The sheet-metal guard over an ATV's drive belt is held by two M6 screws, which run into threads in the motor's mounting plate. Between plate and guard there must be 42 mm, so that the belt pulley and its screw turn freely. A part around each screw has to keep that distance and take the screw's clamping force of about 6 kN. It sits in the open under the body, where water and grit reach it. Ten are needed a year.

Only the length matters here, and a straight saw cut gives it. The spacer is 42 mm of mild steel tube, 12 mm across with a 2.5 mm wall.

The 7 mm bore slips over the M6 screw and keeps the spacer nearly centred. The ring has 75 mm² of section, so 6 kN presses it with 80 MPa, about a third of the steel's yield strength. A plastic sleeve would creep under that pressure, and the screw would work loose.

After sawing, the pieces are tumbled to clear the burrs, so the ends sit flat, and then powder-coated with both ends masked. Under the screw's force a coat there would creep as the plastic sleeve would. The plate and the guard are painted too, and need masking where the spacers and the screw heads press on them. A smear of grease at assembly keeps rust off the bare steel.

The model, in CadQuery:

```python
"""Guard spacer."""

import cadquery as cq

GUARD_SPACER = (12, 2.5)
GUARD_GAP = 42

diameter, wall = GUARD_SPACER

result = (
    cq.Workplane("XY")
    .circle(diameter / 2)
    .circle(diameter / 2 - wall)
    .extrude(GUARD_GAP)
)
```
